Everything on our robot stands on this plate; 25 a year. Datum: its middle and top face.

Four casters steer about axes 212 mm out, every 90°. From each axis (y outward, x to its right):
- guide rods, 12 mm, M6 in the foot, standing square, at (±80, 45) and (0, −81)
- M8 spring bolts at (±86.5, −2.5), each pulling up with 250 N, 1 kN on a bump
- the wheel, which sweeps a 71 mm radius through the plate.

From the middle, in the same directions: posts with M6 threads at (±124, 236). On the 45° lines between: M4 battery screws at (40, 278.5) and (0, 41.5).

Three M6 door pivots stand 302.8 mm out, at −63.4°, 56.6° and 176.6° from the front.

A bumper edge made for 9.5 mm plate grips the rim and follows sensor bands with a flat every 15°. Keep within a 640 mm circle.

The bumper edge fixes the thickness, so I take 9.53 mm plate in 6061-T6. The outline has 24 sides, 308 mm from the middle to each flat, so that the rim runs parallel to the sensor bands.

For strength, the worst pull is 1 kN at a spring bolt, 46 mm from the nearest post. If only a 50 mm strip carried it, the stress would be 46,000 / 757 = 61 MPa.

The plate is laser-cut and then drilled in a jig. The wheel openings are 145 mm, which leaves about 1.5 mm round the swept wheel and 25 mm of plate outside it.

The rods must stand square, so each gets a milled seat, 12.03 mm across and 6.5 mm deep, with 3 mm left below for its screw to pull against. All twelve seats are milled in one set-up, which keeps their pitch true. The pivots and inner battery screws have threads in the plate; the outer battery screws get pressed-in nuts. The finish is black anodising.

The part in FreeCAD (millimetres):

```python
"""Base plate. The origin is the middle of its underside, so the top face, the brief's datum, lies at z = 9.53. The front is at -y."""

import FreeCAD as App
import Part
from FreeCAD import Vector
from math import atan2, cos, degrees, hypot, radians, sin

CLEAR = {3: 3.4, 4: 4.5, 5: 5.5, 6: 6.6, 8: 8.4, 6.35: 7.0}
CLINCH_D = 5.4
FACETS, DOORS, CASTERS = 24, 3, 4
PLATE_R = 308
PLATE_T = 9.53
WHEEL_OPENING = 145  # clears the wheel at the top of its travel
CASTER_R = 212
RODS = [(80, 45), (-80, 45), (0, -81)]
BOLTS = [(86.5, -2.5), (-86.5, -2.5)]
ROD_FOOT, ROD_SEAT = 6.5, 12.03  # each rod stands in a bore of the base plate
SKIN_R = 297
PIVOT_ANGLE = -63.4
PIN_D = 6
BLOCK_ANGLE = -57.2
BLOCK_W = 8
BLOCK_R = SKIN_R + BLOCK_W / 2
PIVOT_R = BLOCK_R / cos(radians(BLOCK_ANGLE - PIVOT_ANGLE))
POST_AT = (124, 236)
BATTERY_R = 171.5
TRAY_LOCK = (40, 107)
KEEPER_Y = -130


def polar(radius, angle, about=(0, 0)):
    return about[0] + radius * cos(radians(angle)), about[1] + radius * sin(radians(angle))


def sunk(d, depth, spots):
    """Cutters for flat-bottomed holes down from the top face."""
    return [Part.makeCylinder(d / 2, depth, Vector(x, y, PLATE_T - depth)) for x, y in spots]


def turned_about(angle, x, y):
    return polar(hypot(x, y), degrees(atan2(y, x)) + angle)


CASTER_TURNS = [180 + 360 * k / CASTERS for k in range(CASTERS)]  # front, right, rear, left
DOOR_TURNS = [360 * k / DOORS for k in range(DOORS)]  # front, right, left
at_casters = lambda spots: [turned_about(turn, x, y + CASTER_R) for turn in CASTER_TURNS for x, y in spots]
POSTS = [turned_about(turn, side * POST_AT[0], POST_AT[1]) for turn in CASTER_TURNS for side in (-1, 1)]
TRAY_LOCKS, KEEPERS = [[turned_about(turn + 45, x, BATTERY_R + y) for turn in CASTER_TURNS] for x, y in (TRAY_LOCK, (0, KEEPER_Y))]
PIVOTS = [polar(PIVOT_R, turn + PIVOT_ANGLE - 90) for turn in DOOR_TURNS]


def holes(d, spots):
    """Cutters for round holes through the plate."""
    return [Part.makeCylinder(d / 2, PLATE_T, Vector(x, y, 0)) for x, y in spots]


corner_r = PLATE_R / cos(radians(180 / FACETS))  # PLATE_R is to the flats
corners = [Vector(*polar(corner_r, 360 * k / FACETS), 0) for k in range(FACETS)]
plate = Part.Face(Part.makePolygon(corners + corners[:1])).extrude(Vector(0, 0, PLATE_T))
plate = plate.cut(
    holes(WHEEL_OPENING, at_casters([(0, 0)]))
    + holes(CLEAR[6], at_casters(RODS) + POSTS)
    + holes(CLEAR[8], at_casters(BOLTS))
    + holes(CLINCH_D, TRAY_LOCKS)
    + holes(4, KEEPERS)
    + holes(PIN_D, PIVOTS)
)
plate = plate.cut(sunk(ROD_SEAT, ROD_FOOT, at_casters(RODS)))

result = plate
Part.show(result)
```
